If a fault makes gas in a sealed outdoor transformer, this valve body has to let it out at 30 kPa and close again, with oil at up to 100 °C below it. From the top face of the filler neck, which has an M48 x 2 thread and a gasket of 58 x 47 x 2 mm to be squeezed to 1.6 mm, a disc 32 mm across with a soft seal of 30 mm closes at 2 mm up and lifts 5 mm; its 8 mm stem runs down to a nut, and a spring of 20 mm outside diameter, 19 mm long and pressing 19 N, pushes that nut away from the body's underside at 15 mm down. An M45 x 1.5 hood lands at 26 mm up, with a 54 mm skirt bore that ends at 6 mm; the valve must come out whole with a socket once the hood is off, and 500 are needed a year.

Spring force and opening pressure give the throat: 28 mm has 616 mm², and 616 x 0.03 = 18.5 N. The 30 mm seal laps it by only 1 mm all round, so a light spring can still bed it in.

Below the throat, a hub 10 long guides the 8 mm stem in a bore of 8.3. Six ports of 7 mm round it let the gas up, and six vents of 7 mm above the seat let it out behind the hood's skirt. Each set adds up to 231 mm². The chamber is 37 wide, which leaves 2.5 mm round the disc.

The hexagon is 46 across because a socket must pass over the M45 thread above it. Its corners are turned to 52 to clear the skirt.

Brass doesn't rust, so the stem won't seize in its guide after years of standing still, and it cuts freely. Seat and guide are turned in one chucking, so the disc sits flat; hexagon, ports and vents follow.

The model, in OpenSCAD:

```openscad
// Relief body. z = 0 lies 60 below the top face of the filler neck.

$fn = 96;
eps = 0.01;

// Threads are [d, start, end, pitch], along z, from the tip or mouth
FINE_PITCH = 2;  // of the fittings' threads
CAP_PITCH = 1.5;  // of their screw caps
UNDERCUT_W = 5;
UNDERCUT_DEPTH = 0.75;
GASKET_LAND = 1;
THIN_SEAL_GAP = 1.6;
FILLER_H = 60;
FILLER_THREAD_D = 48;
RELIEF_Z = 45;
RELIEF_FLANGE_D = 58;
RELIEF_FLANGE_Z = FILLER_H + THIN_SEAL_GAP;
RELIEF_FLANGE_TOP = 64.5;
RELIEF_TOP = 86;
RELIEF_THREAD = [FILLER_THREAD_D, RELIEF_Z, RELIEF_FLANGE_Z - GASKET_LAND - UNDERCUT_W, FINE_PITCH];
RELIEF_TOP_THREAD = [45, RELIEF_TOP, 78.5, CAP_PITCH];
RELIEF_CHAMBER = 37;
RELIEF_SEAT_Z = 62;
RELIEF_THROAT = 28;
RELIEF_HUB_Z = 55;
RELIEF_GUIDE = 8.3;
// the cap is only a hood: with it off, a spanner or socket takes the valve out whole
RELIEF_HEX = 46;
RELIEF_HEX_BLANK = 52;
RELIEF_HEX_TOP = 75.5;
RELIEF_VENTS = 6;
RELIEF_VENT_D = 7;
RELIEF_VENT_Z = 70;
// round the hub that guides the disc
RELIEF_PORTS = 6;
RELIEF_PORT_D = 7;
RELIEF_PORT_R = 10;

function step(d, z, next_d) = [[d / 2, z], [next_d / 2, z]];

// A thread with its chamfered tip, and the undercut between it and its shoulder.
function outer_thread(thread, shoulder, land = 0) =
    let (
        d = thread[0], start = thread[1], end = thread[2],
        way = shoulder > start ? 1 : -1,
        depth = UNDERCUT_DEPTH * thread[3],
        root = d - 2 * depth,
        corners = concat(
            [[root / 2, start], [d / 2, start + way * depth]],
            step(d, end, root),
            land > 0
                ? concat(step(root, shoulder - way * land, d), [[d / 2, shoulder]])
                : [[root / 2, shoulder]]
        ),
        last = len(corners) - 1
    )
    [for (i = [0 : last]) corners[way > 0 ? i : last - i]];

RELIEF_BODY = concat(
    [[RELIEF_GUIDE / 2, RELIEF_Z]],
    outer_thread(RELIEF_THREAD, RELIEF_FLANGE_Z, GASKET_LAND),
    [[RELIEF_FLANGE_D / 2, RELIEF_FLANGE_Z]],
    step(RELIEF_FLANGE_D, RELIEF_FLANGE_TOP, RELIEF_HEX_BLANK),
    [[RELIEF_HEX_BLANK / 2, RELIEF_HEX_TOP]],
    outer_thread(RELIEF_TOP_THREAD, RELIEF_HEX_TOP),
    [[RELIEF_CHAMBER / 2, RELIEF_TOP]],
    step(RELIEF_CHAMBER, RELIEF_SEAT_Z, RELIEF_THROAT),
    step(RELIEF_THROAT, RELIEF_HUB_Z, RELIEF_GUIDE)
);

module hex_cutter() {
    translate([0, 0, RELIEF_FLANGE_TOP])
        linear_extrude(RELIEF_TOP)
            difference() {
                circle(d = RELIEF_FLANGE_D + 2 * eps);
                circle(r = RELIEF_HEX / 2 / cos(30), $fn = 6);
            }
}

module vents() {
    for (k = [0 : RELIEF_VENTS / 2 - 1])
        rotate([0, 0, k * 360 / RELIEF_VENTS])
            translate([0, 0, RELIEF_VENT_Z])
                rotate([90, 0, 0])
                    cylinder(d = RELIEF_VENT_D, h = 2 * RELIEF_FLANGE_D, center = true);
}

module ports() {
    for (k = [0 : RELIEF_PORTS - 1])
        rotate([0, 0, k * 360 / RELIEF_PORTS])
            translate([RELIEF_PORT_R, 0, RELIEF_Z - eps])
                cylinder(d = RELIEF_PORT_D, h = RELIEF_HUB_Z - RELIEF_Z + 2 * eps);
}

difference() {
    rotate_extrude() polygon(RELIEF_BODY);
    hex_cutter();
    vents();
    ports();
}
```
